- Closes the foot of a suction pool cleaner and leads water from the floor to the valve; a floor seal turns on it.
- Heights are from the floor, positions from the foot's axis, x rearward.
- Above: an ABS flange, 122 mm across, underside at 26. Four ABS bosses, 7.6 mm in diameter, at x ±22, y ±40, end at 15.3. A baffle's underside rises rearward at 45° from x = -33, z = 26.
- Below: a flexible PVC pad with its top at 18. Its openings are 40 × 36 at x = -14, and two of 44 × 7 at x = 2, y ±24.2. Under each boss it has a round seat, 12.5 across, down to 13.3, and a 7.8 hole from there to 10.8. Its plasticiser attacks ABS.
- Seal hub: bore 105, between heights 18.5 and 23.5; it must turn freely.
- Screws of 3.5 mm come up into the bosses; their 11 mm washers lie with their tops at 10.8.
- Water from the side windows above must stay apart from the main inlet.
- Snagged seal: 50 N.

The plasticiser decides the material: polypropylene resists it, and this part stands between pad and bosses. So each boss ends in a cup of the cover, 12 mm across, and never meets the PVC.

Below each cup a 7.6 mm sleeve passes through the pad to 10.8 mm. The washer seats on the sleeve, so the screw clamps PP and ABS and can't loosen as the soft pad creeps.

The plate is 2 mm thick and 118 mm across. Under it a neck of 52 mm radius gives the seal's hub 0.5 mm of radial play. The groove from 18 to 24 leaves 0.5 mm above the hub and 0.5 mm below.

The throat has 2 mm walls and runs up to the baffle, its end cut at 45° to match. That separates the main inlet from the side windows' water, which goes down through two 44 × 7 mm slots. Everything points up or down, so the injection mould needs no slides.

The part in CadQuery (millimetres):

```python
"""Bottom cover."""

import math
import cadquery as cq

SLOPE, AXIS_Z = 45, 31
WALL = 2.5
FIT_DRAFT = 0.6
LEAD_IN = 0.5
PLAY = 0.25
CREASE = 35
TONGUE_LENGTH = 13
FLANGE_R = 61
FLANGE_UNDER = 26
SCREW_HOLE_D = 3.9
BOSS_D = 7.6
SCREW_PITCH_X, SCREW_PITCH_Y = 44, 80
FOOT_SCREWS = [(i * SCREW_PITCH_X / 2, j * SCREW_PITCH_Y / 2) for i, j in ((1, 1), (-1, 1), (-1, -1), (1, -1))]
COVER_R, COVER_WALL, NECK_R = 59, 2, 52
COVER_UNDER = FLANGE_UNDER - COVER_WALL
THROAT, THROAT_X, THROAT_CORNER_R = (40, 36), -14, 6
PORT = (44, 7)
PORT_AT = (2, 24.2)
PORTS = [(PORT_AT[0], way * PORT_AT[1]) for way in (1, -1)]
TREAD_HEIGHT = 15.5
PAD_TOP = TREAD_HEIGHT + WALL
WELL_FLOOR = 10.8
CUP_D = 12
CUP_UNDER = WELL_FLOOR + WALL
BOSS_MOUTH = CUP_UNDER + COVER_WALL
BAFFLE_TOP = CREASE - TONGUE_LENGTH
BAFFLE_THICK = 2
BAFFLE_TOE_X = -43
BAFFLE_EAR_Z = 70


def sin(angle):
    return math.sin(math.radians(angle))


def cos(angle):
    return math.cos(math.radians(angle))


def tan(angle):
    return math.tan(math.radians(angle))


TUBE_AXIS = cq.Plane(origin=(0, 0, AXIS_Z), xDir=(sin(SLOPE), 0, cos(SLOPE)), normal=(-cos(SLOPE), 0, sin(SLOPE)))


def spot(across, along, y=0):
    """A place on the tube axis, in the product's frame."""
    return TUBE_AXIS.toWorldCoords((across, y, along))


def turned(points, x=0, y=0):
    """A solid of revolution through (radius, height), whose axis stands at x, y."""
    return cq.Workplane("XZ", origin=(x, y, 0)).polyline(points).close().revolve(360, (0, 0, 0), (0, 1, 0))


def baffle_profile():
    """(x, z) of the baffle's lower face: toe, slope, ear."""
    def at_height(along, z):
        return (spot(0, along).x + (z - spot(0, along).z) * tan(SLOPE), z)

    under, ear_under = BAFFLE_TOP - BAFFLE_THICK, BAFFLE_EAR_Z - BAFFLE_THICK
    return [(BAFFLE_TOE_X, FLANGE_UNDER), at_height(under, FLANGE_UNDER), at_height(under, ear_under), (FLANGE_R, ear_under)]


def throat(start, end, wall=0):
    """The inlet's bore, or its outside, narrowing from start to end."""
    section = (
        cq.Sketch()
        .rect(THROAT[0] + 2 * wall, THROAT[1] + 2 * wall)
        .vertices()
        .fillet(THROAT_CORNER_R + wall)
    )
    return cq.Workplane("XY", origin=(THROAT_X, 0, start)).placeSketch(section).extrude(end - start, taper=FIT_DRAFT)


def under_baffle():
    points = [*baffle_profile(), (FLANGE_R, 0), (BAFFLE_TOE_X, 0)]
    return cq.Workplane("XZ").polyline(points).close().extrude(FLANGE_R, both=True)


def boss_socket(x, y):
    r = BOSS_D / 2 + PLAY
    wide = r + (FLANGE_UNDER - BOSS_MOUTH) * tan(FIT_DRAFT)
    return turned([(0, BOSS_MOUTH), (r, BOSS_MOUTH), (wide, FLANGE_UNDER - LEAD_IN), (wide + LEAD_IN, FLANGE_UNDER),
                   (0, FLANGE_UNDER)], x, y)


# its throat runs up to the baffle and walls the side windows off from the suction; the seal turns on its neck
cup, sleeve_r = CUP_D / 2, BOSS_D / 2
cover = (
    turned([(0, FLANGE_UNDER), (COVER_R - LEAD_IN, FLANGE_UNDER), (COVER_R, FLANGE_UNDER - LEAD_IN), (COVER_R, COVER_UNDER),
            (NECK_R, COVER_UNDER), (NECK_R - 0.1, PAD_TOP + LEAD_IN), (NECK_R - 0.1 - LEAD_IN, PAD_TOP),
            (NECK_R - COVER_WALL, PAD_TOP), (NECK_R - COVER_WALL - 0.15, COVER_UNDER), (0, COVER_UNDER)])
    .union(throat(COVER_UNDER, PAD_TOP, COVER_WALL))
    .union(throat(FLANGE_UNDER, BAFFLE_EAR_Z, COVER_WALL).intersect(under_baffle()))
    .cut(throat(PAD_TOP, BAFFLE_EAR_Z))
    .cut(cq.Workplane("XY", origin=(0, 0, COVER_UNDER)).pushPoints(PORTS).slot2D(*PORT).extrude(COVER_WALL))
)

# four cups take the flange's bosses and keep the pad's plasticiser off them; their sleeves pass through the pad, so that the
# screws clamp rigid plastic only
for x, y in FOOT_SCREWS:
    cover = cover.union(
        turned([(0, WELL_FLOOR), (sleeve_r - 0.3, WELL_FLOOR), (sleeve_r, WELL_FLOOR + 0.3), (sleeve_r, CUP_UNDER),
                (cup - LEAD_IN, CUP_UNDER), (cup, CUP_UNDER + LEAD_IN), (cup + 0.15, COVER_UNDER), (0, COVER_UNDER)], x, y)
    )
for x, y in FOOT_SCREWS:
    cover = cover.cut(boss_socket(x, y))
cover = cover.cut(
    cq.Workplane("XY", origin=(0, 0, WELL_FLOOR))
    .pushPoints(FOOT_SCREWS)
    .circle(SCREW_HOLE_D / 2)
    .extrude(BOSS_MOUTH - WELL_FLOOR)
)

result = cover
```
